Users lift out 96 upper chambers of a cell-migration plate together on this insert; a porous film 0.025 mm thick will be heat sealed under each. With z = 0 on the lower plate's deck and the origin at its centre, wells of 6.5 mm bore lie 12 x 8 at 9 mm pitch, with floors at z = -9.45 and rims 1.0 high; a lip 120.6 x 78.6 mm, also 1.0 high, surrounds them, and blind holes 3.7 mm across and 8.75 deep lie at (±45, 27) and (±36, -27). A lid, 124 x 82 mm inside, rests on the insert at z = 7.8 with 5 N on it. At A1, the corner at -x and +y, lip and lid are chamfered, by 5.15 and 4.2 mm off these sizes. At 37 °C, 60 µl in each chamber must stand at z = -0.35. The films may touch nothing, even with the insert reversed or on a bench; stray light must be absorbed, and gas must reach the wells. Yearly need: 200,000.

I mould it in medical polystyrene with carbon black, which absorbs stray light and melts onto the film. Each cup has a 4.0 mm bore at its end, where 60 µl stands 4.65 mm high, so the cups end at z = -5. A 0.6 mm wall gives a flat sealing ring and leaves 0.65 mm to the well. Above the well's rim the bore widens to 6.6 mm for pipette tips.

Four pointed, cross-shaped legs reach z = -7.5. They enter the holes before the films reach the rims, and hold the films 2.5 mm off a bench. Reversed, they miss every hole and stand on the deck, with the films about 1.5 mm above the rims.

A band 123.5 x 81.5 mm outside fits over the lip and carries the lid. The insert's own deck lies 1 mm below the band's top, with cup rims 0.8 mm high to keep spills out. Two slots, 20 x 1 mm, let gas through to the wells.

CAD program (CadQuery, mm):

```python
"""Insert."""

import cadquery as cq
from math import radians, sqrt, tan

WALL = 1.2
DRAFT, RIB_DRAFT = 1, 0.5
SLOPE = tan(radians(DRAFT))
EDGE_R, LEAST_CORNER_R = 0.4, 0.7
PITCH, COLUMNS, ROWS = 9, 12, 8  # wells 96: A1 lies 12.25 and 9.25 from the band's edges
BODY_L, BODY_W, BODY_R = 123.5, 81.5, 2  # SBS top
INSERT_H, INSERT_KEY = 7.8, 4.5
INSERT_DECK_T, DECK_SINK = 0.9, 1  # the deck lies below the band's top, a moat between the cups
VENT_L, VENT_W = 20, 1  # the wells breathe through the deck at both ends, under the lid
CUP_MOUTH_D, CUP_RIM_H, CUP_DROP = 6.6, 0.8, 5
CUP_END_D, CUP_NECK_D, CUP_WALL = 4, 4.15, 0.6
CUP_NECK_Z = 1.5  # the funnel starts above the well's rim
LEG_DROP = 7.5  # legs hold the membranes off the bench, and enter their sockets before the cups do the wells
LEG_W, LEG_T, LEG_LEAD = 3, 1, 0.9  # a cross of two pointed blades
LEG_BACK_X, LEG_FRONT_X, LEG_Y = 5 * PITCH, 4 * PITCH, 3 * PITCH  # reversed, no leg finds a socket
LEGS = [(side * x, y) for x, y in ((LEG_BACK_X, LEG_Y), (LEG_FRONT_X, -LEG_Y)) for side in (-1, 1)]
INSERT_DECK_Z = INSERT_H - DECK_SINK
BAND_PLAN = (BODY_L, BODY_W, BODY_R, INSERT_KEY)  # SBS top: the lid fits the insert and the bare reservoir alike


def wells():
    return cq.Workplane("XY").rarray(PITCH, PITCH, COLUMNS, ROWS)


def outline(plan, inset):
    """A rounded rectangle with its chamfer at A1, drawn in by inset all round."""
    length, width, radius, key = plan
    sketch = cq.Sketch().rect(length - 2 * inset, width - 2 * inset)
    if key:
        sketch = sketch.vertices("<X and >Y").chamfer(key - inset * (2 - sqrt(2))).reset()
    return sketch.vertices().fillet(max(radius - inset, LEAST_CORNER_R)).reset()


def block(plan, height, inset=0):
    """A drafted block that narrows upwards."""
    return cq.Workplane("XY").placeSketch(outline(plan, inset)).extrude(height, taper=DRAFT)


def tier(plan, height, inset=0):
    """A drafted block with a rounded top edge: the outside of a shell or, inset, its hollow."""
    return block(plan, height, inset).faces(">Z").edges().fillet(EDGE_R)


def turned(*profile):
    """The solid that a profile of (radius, z) points sweeps about z."""
    return cq.Workplane("XZ").polyline(profile).close().revolve(360, (0, 0, 0), (0, 1, 0))


def cup(wall=0):
    """The bore of a cup or, with a wall, its outside, up to the top of its rim."""
    mouth, top, lean = CUP_MOUTH_D / 2 + wall, INSERT_DECK_Z + CUP_RIM_H, CUP_RIM_H * (-SLOPE if wall else SLOPE)
    return turned((0, -CUP_DROP), (CUP_END_D / 2 + wall, -CUP_DROP), (CUP_NECK_D / 2 + wall, CUP_NECK_Z),
                  (mouth, INSERT_DECK_Z), (mouth + lean, top), (0, top))


def vents():
    """The slots through the insert's deck, just inside the band."""
    lean = INSERT_DECK_T * SLOPE
    vent = (
        cq.Workplane("XY", origin=(BODY_L / 2 - WALL - VENT_W, 0, INSERT_DECK_Z - INSERT_DECK_T))
        .slot2D(VENT_L - 2 * lean, VENT_W - 2 * lean, 90)
        .workplane(offset=INSERT_DECK_T)
        .slot2D(VENT_L, VENT_W, 90)
        .loft(ruled=True)
    )
    return vent.union(vent.mirror("YZ"))


under_deck, shoulder = INSERT_DECK_Z - INSERT_DECK_T, LEG_LEAD - LEG_DROP
root = LEG_W / 2 + (under_deck - shoulder) * SLOPE
side = [(LEG_W / 2 - LEG_LEAD, -LEG_DROP), (LEG_W / 2, shoulder), (root, under_deck)]
tip = LEG_T / 2 - (under_deck + LEG_DROP) * tan(radians(RIB_DRAFT))  # half the blade's thickness at its foot
section = [(tip, -LEG_DROP), (LEG_T / 2, under_deck), (-LEG_T / 2, under_deck), (-tip, -LEG_DROP)]
blade = (
    cq.Workplane("XZ").polyline(side + [(-x, z) for x, z in reversed(side)]).close().extrude(LEG_T, both=True)
    .intersect(cq.Workplane("YZ").polyline(section).close().extrude(LEG_W, both=True))
)
leg = blade.union(blade.rotate((0, 0, 0), (0, 0, 1), 90)).val()

# band and sunken deck
part = (
    tier(BAND_PLAN, INSERT_H)
    .cut(tier(BAND_PLAN, under_deck, WALL))
    .cut(block(BAND_PLAN, DECK_SINK, WALL).mirror("XY").translate((0, 0, INSERT_H)))
)

# funnelled cups with raised rims, blended into the deck; each ends in a flat ring for its membrane
outside, bore = cup(CUP_WALL).val(), cup().val()
part = (
    part.union(wells().eachpoint(lambda loc: outside.moved(loc)))
    .edges("%CIRCLE")
    .filter(lambda e: abs(e.Center().z - under_deck) < 0.01 and e.radius() > CUP_NECK_D / 2)
    .fillet(EDGE_R)
    .cut(wells().eachpoint(lambda loc: bore.moved(loc)))
)

# four legs between the cups, and the vents
part = (
    part.union(cq.Workplane("XY").pushPoints(LEGS).eachpoint(lambda loc: leg.moved(loc)))
    .cut(vents())
)

result = part
```
